- Sliding valve of a toy bead cannon: drawn back, it admits one gel bead of 7 to 8 mm; forward, it shuts the hopper off and passes air to the bead. It also stirs the hopper.
- Datum: the narrow end of the seat, on the bore's axis; distances run back.
- Seat: a cone of 30 degrees to the axis, from 7.3 mm wide up to a chamber of 8.4.
- Bead hole from above: 0.4 to 9.0.
- Guide hole: 8.2 mm, at 10.1 to 11.4, in the front wall of a case. Front and roof are slotted for the stirrer, from the axis to 2.9 left and back to 22.4.
- Air spout: 5.56 mm, tip at 12.7, with an O-ring 4 x 1.2 at 14.6; the pump's head is at 25.5.
- Puller: a 1.5 mm slot at 14.1, starting 4.5 right of the axis. Travel 8.7; return spring 1.5 N.
- Hopper: a slot 2.3 wide, centred 1.8 left; floor 6.9 above the axis, rim 20.
- Wet.
- 200,000 a year.

The part slides wet on a spout and through a hole, four times a second, so I mould it in acetal. The core forms the bore in one piece, so the O-ring meets no seam.

The body is 7.9 mm across and 16.6 long. Drawn back by 8.7, it leaves 8.3 mm of the bead hole open and still clears the pump's head by 0.2. Its front edge is a 30 degree cone that closes on the seat.

The bore is 5.7 to 5.9 mm over the spout and narrows to 4.4 at the mouth, which a bead can't enter. Air pushes the nozzle back only on the ring between seat and bore, about 15 mm², so 1.5 N holds it shut up to 1 bar. A notch across the mouth lets the pump draw air past a waiting bead.

A flange 1.4 mm thick enters the puller's slot. The blade, 1.8 mm thick, rises off centre to the hopper's rim and breaks up arches of beads.

The part in CadQuery (millimetres):

```python
"""Nozzle. A slot across its mouth lets the pump draw air past the bead.
x runs left, y back and z up; the narrow end of the seat lies on the bore's axis at (0, -22.3, 21)."""

from math import radians, tan
import cadquery as cq

DRAFT = 1
BORE_W = 21
TAPPET_TRAVEL = 8.7
NOZZLE_U, NOZZLE_D, NOZZLE_BORE, NOZZLE_MOUTH, FLANGE_U = (-22.3, -5.7), 7.9, (5.67, 5.9), 4.4, -8.2
SPOUT_TIP = -9.6
BEAD_BORE = 7.3
SEAT_ANGLE = 30
STIRRER_X = (0.9, 2.7)
STIRRER = [(-12.1, 23.4), (-12.1, 28.6), (-13.2, 30), (-17.5, 41), (-15.3, 41), (-10.4, 30), (-8.8, 26.2), (-8.8, 23.4)]


def spun(profile):
    """An outline (radius, u) revolved about the barrel's axis; heights along it are u."""
    return cq.Workplane("XY", origin=(0, 0, BORE_W)).polyline(profile).close().revolve(360, (0, 0), (0, 1))


def seat(r):
    """The point at that radius on the cone where the nozzle meets its seat."""
    return r, NOZZLE_U[0] + (r - BEAD_BORE / 2) / tan(radians(SEAT_ANGLE))


(u0, u1), r, mouth, (deep, inner) = NOZZLE_U, NOZZLE_D / 2, NOZZLE_MOUTH / 2, (d / 2 for d in NOZZLE_BORE)
floor = SPOUT_TIP - TAPPET_TRAVEL - 0.4

body = spun([(0, u0), seat(BEAD_BORE / 2), seat(r - 0.14), (r, FLANGE_U - 0.7), (5.6, FLANGE_U - 0.7), (5.6, FLANGE_U + 0.7), (r, FLANGE_U + 0.7), (r, u1), (0, u1)])
stirrer = (
    cq.Workplane("YZ", origin=(STIRRER_X[0], 0, 0))
    .polyline(STIRRER).close()
    .extrude(STIRRER_X[1] - STIRRER_X[0])
    .edges("|X and >Z").fillet(0.5)
)
bore = spun([(0, u0), (mouth, u0), (mouth + 0.05, floor), (deep, floor), (inner, u1 - 0.4), (inner + 0.3, u1), (0, u1)])
slot = cq.Workplane("ZX", origin=(0, u0, BORE_W)).rect(1.2, 6).extrude(0.8, taper=DRAFT)

result = body.union(stirrer).cut(bore).cut(slot)
```
